Half of a track wheel: a disc with a rim on which a rubber track runs. Two of them sit back to back on a hub, and the track's drive lugs pass between them. Ten robots a year need 160.

Distances start at the hub's seating face and run away from the lugs.
- Hub: 44.95 mm pilot, 72 mm flange, six M6 threads evenly spaced on a 60 mm circle, every other one for each dish.
- Running diameter: 150 mm.
- The track's smooth lane reaches from −2 to +34 mm; raised rubber lugs bound it on both sides.
- Radial load: 590 N.
- Mud, grit and water; low weight matters, since there are so many.

The rim must fill the smooth lane without rubbing on the lugs. It is 32 mm wide, which leaves 2 mm on each side, and the edge beside the drive lugs has a 1 mm chamfer.

I turn the part from aluminium 6061-T6. Turning wastes metal, but it needs no former and can leave the rim thicker at its root. To keep weight down the web is 3.5 mm thick. The rim is 3 mm at its free edge and thickens to 4.5 mm at the web, where an 8 mm fillet carries the overhung load across.

Six 18 mm holes on a 50 mm radius lighten the web. They stay 5 mm outside the hub's flange and about 4 mm inside the start of the fillet. A 45 mm bore centres the dish, so the three 6.6 mm screw holes only have to clamp it.

CAD program (CadQuery, mm):

```python
"""Wheel dish."""

import cadquery as cq

LEAD = 0.5  # lead-in chamfer
CLEAR = {3: 3.4, 4: 4.5, 5: 5.5, 6: 6.6, 8: 9}
WHEEL_D, DISH_W, DISH_WEB, DISH_RIM, DISH_FLARE, DISH_R = 150, 32, 3.5, 3, 1.5, 8
DISH_HOLE_D, DISH_HOLE_R = 18, 50
PILOT_D, WHEEL_PCD = 45, 60

rim = WHEEL_D / 2
half = [
    (PILOT_D / 2, LEAD),
    (PILOT_D / 2 + LEAD, 0),
    (rim - 1, 0),
    (rim, 1),
    (rim, DISH_W - LEAD),
    (rim - LEAD, DISH_W),
    (rim - DISH_RIM, DISH_W),
    (rim - DISH_RIM - DISH_FLARE, DISH_WEB),
    (PILOT_D / 2, DISH_WEB),
]
dish = (
    cq.Workplane("XZ")
    .polyline(half)
    .close()
    .revolve(360, (0, 0), (0, 1))
    .edges("%CIRCLE")
    .edges(cq.selectors.RadiusNthSelector(2))  # where the web meets the flare
    .fillet(DISH_R)
)

holes = cq.Workplane("XY").polarArray(DISH_HOLE_R, 0, 360, 6).circle(DISH_HOLE_D / 2).extrude(DISH_WEB)
# the inner dish takes the holes between these
screws = cq.Workplane("XY").polarArray(WHEEL_PCD / 2, 90, 360, 3).circle(CLEAR[6] / 2).extrude(DISH_WEB)

result = dish.cut(holes).cut(screws)
```
